A small driverless race car needs a crossing frame behind its roof that ties the two sides of its sensor cage together. Measured from the middle between its feet, it stands on two 30 mm wide mild steel rails at 165 mm to each side, and on each side mild steel tubes notched for a 20 mm round meet it at heights of 108, 245 and 348 mm, where it must be 154, 118 and 90 mm from the middle; panel clips with 20 mm bores grip it at 35 and 163 mm. A roof plate ends 13 mm ahead of its centre plane, people push the dead car by its top with up to 300 N in any direction, it lives outdoors, and 20 are needed a year.

The clips and notches fix a 20 mm round outside, and the neighbours are mild steel, so I use S235 tube and weld it in.

The points on each side lie on an upright foot and then a line that leans in by 15° from 68 mm up. One length of tube can follow that with four bends, which saves joints at the top. All four have a 60 mm radius, so one bending die does them, and 48 mm stays straight across the top. They lie in one plane, which keeps the tube 3 mm clear of the roof plate.

The top's centre line is 423 mm above the feet. Pushed sideways with 300 N, and counting each leg as a free post, a foot sees 150 N x 423 mm = 63 N m. With a 2 mm wall that is about 137 MPa, well below the steel's 235. The coat is black paint, applied with the whole frame.

The rails shut both ends of the tube, and without a vent the hot air inside would blow through the last weld. So it has a 3 mm hole in the underside of the top, midway between the legs, drilled before the hoop is welded in; there it faces away from the rain.

The part in OpenSCAD (millimetres):

```openscad
// Hoop.

$fn = 96;

TUBE = 30;
HALF = TUBE / 2;
RAIL_Y = 165;
MID_Z = 412;
CAGE_D = 20;
CAGE_WALL = 2;
CAGE_LEAN = 15;
KNEE_Z = 495;
HOOP_Z = 850;
HOOP_R = 60;
VENT = 3;  // lets the air out of a tube that is welded shut
LID_Z = MID_Z + HALF;
STEP = 2.5;  // degrees between the rings of a bend
eps = 0.01;

// y of a point in the leaning side of the cage
function cage_y(z) = RAIL_Y - (z - KNEE_Z) * tan(CAGE_LEAN);

// Stations of a bend: y, z and the heading, from upright towards -y
function bend(y, z, from, to) = [
    for (i = [0 : round((to - from) / STEP)])
        let (a = from + i * STEP)
        [y + HOOP_R * cos(a), z + HOOP_R * sin(a), a]
];

// from above one foot to the top
half = concat(
    bend(RAIL_Y - HOOP_R,
         KNEE_Z - LID_Z - HOOP_R * tan(CAGE_LEAN / 2),
         0, CAGE_LEAN),
    bend(cage_y(HOOP_Z) - HOOP_R * tan((90 - CAGE_LEAN) / 2),
         HOOP_Z - LID_Z - HOOP_R,
         CAGE_LEAN, 90)
);

// A round bar along the hoop, its feet lengthened by extra
module bar(r, extra = 0) {
    side = concat([[RAIL_Y, -extra, 0]], half);
    path = concat(side, [
        for (i = [len(side) - 1 : -1 : 0])
            [-side[i][0], side[i][1], 180 - side[i][2]]
    ]);
    n = $fn;
    last = (len(path) - 1) * n;

    polyhedron(
        points = [
            for (p = path, i = [0 : n - 1])
                let (t = 360 * i / n)
                [r * sin(t),
                 p[0] + r * cos(t) * cos(p[2]),
                 p[1] + r * cos(t) * sin(p[2])]
        ],
        faces = concat(
            [[for (i = [n - 1 : -1 : 0]) i]],
            [for (k = [0 : n : last - n], i = [0 : n - 1], upper = [0, 1])
                let (a = k + i, b = k + (i + 1) % n)
                upper == 0 ? [a, b, b + n] : [a, b + n, a + n]],
            [[for (i = [0 : n - 1]) last + i]]
        ),
        convexity = 6
    );
}

difference() {
    bar(CAGE_D / 2);
    bar(CAGE_D / 2 - CAGE_WALL, eps);

    // down from the top's centre line, through the lower wall only
    translate([0, 0, HOOP_Z - LID_Z - CAGE_D])
        cylinder(h = CAGE_D, d = VENT);
}
```
